Two M5 bolts pull a small gear motor's steel can against its cast housing. Design the piece each bolt screws into.

Radii are from the motor's axis. The bolt runs parallel to that axis at 23.5 mm. The piece goes in from outside through a window in the can, 14.3 mm wide and 6.65 mm along the axis. The can's wall lies between 28.72 and 31 mm. Tape covers the window, so nothing may stand proud.

Inside, a housing post stops the piece at 19 mm and supports it out to 21.2 mm, level with the window's edge nearest the bolt head. The bolt ends 6.4 mm past that edge. No spanner reaches inside.

Each bolt is set to 1.5 kN. Two pieces must keep the joint shut against 800 N. At 1.2 kN, in a cold stall, it may open but nothing may yield. Yearly need: 100,000.

A flat plate works as a strap clamp, resting on the post and the can with the bolt between them. The can gets (23.5 - 21.2) / (28.7 - 21.2) = 0.31 of the pull. Two bolts give it about 920 N, above the 800 N asked.

It is blanked from S235, 6.35 mm thick, and zinc plated. That thickness passes the window with 0.3 mm of play and gives the M5 thread 1.27 diameters of length. The hole is drilled and tapped, being too narrow to punch through this thickness.

In a cold stall the can pulls 600 N on each plate: 600 x 5.2 / (9 x 6.35² / 6) = 52 MPa at the threaded hole, far below yield.

The 14 mm width keeps the plate from turning with the bolt. The flat inner end, 4.5 mm from the thread's centre, lines it up against the post. Its 3 mm corner radii ease entry. The outer end is curved to 31 mm, flush under the tape.

The part in build123d (millimetres):

```python
"""Nut plate."""

from build123d import *

CAN_R = 31
CAN_T = 2.28
BORE_R = CAN_R - CAN_T
NUT_T = 6.35
NUT_W = 14
NUT_IN = 19
BOLT_R = 23.5
BOLT_D = 5


def nut_outline():
    with BuildSketch() as s:
        with Locations((NUT_IN, 0)):
            Rectangle(CAN_R, NUT_W, align=(Align.MIN, Align.CENTER))
        Circle(CAN_R, mode=Mode.INTERSECT)
        fillet(s.vertices().group_by(Axis.X)[0], 3)
        fillet(s.vertices().filter_by_position(Axis.X, BORE_R, CAN_R - 0.1), 0.5)
    return s.face()


with BuildPart() as p:
    extrude(nut_outline(), NUT_T)
    with Locations((BOLT_R, 0)):
        Hole(BOLT_D / 2)

result = p.part
```
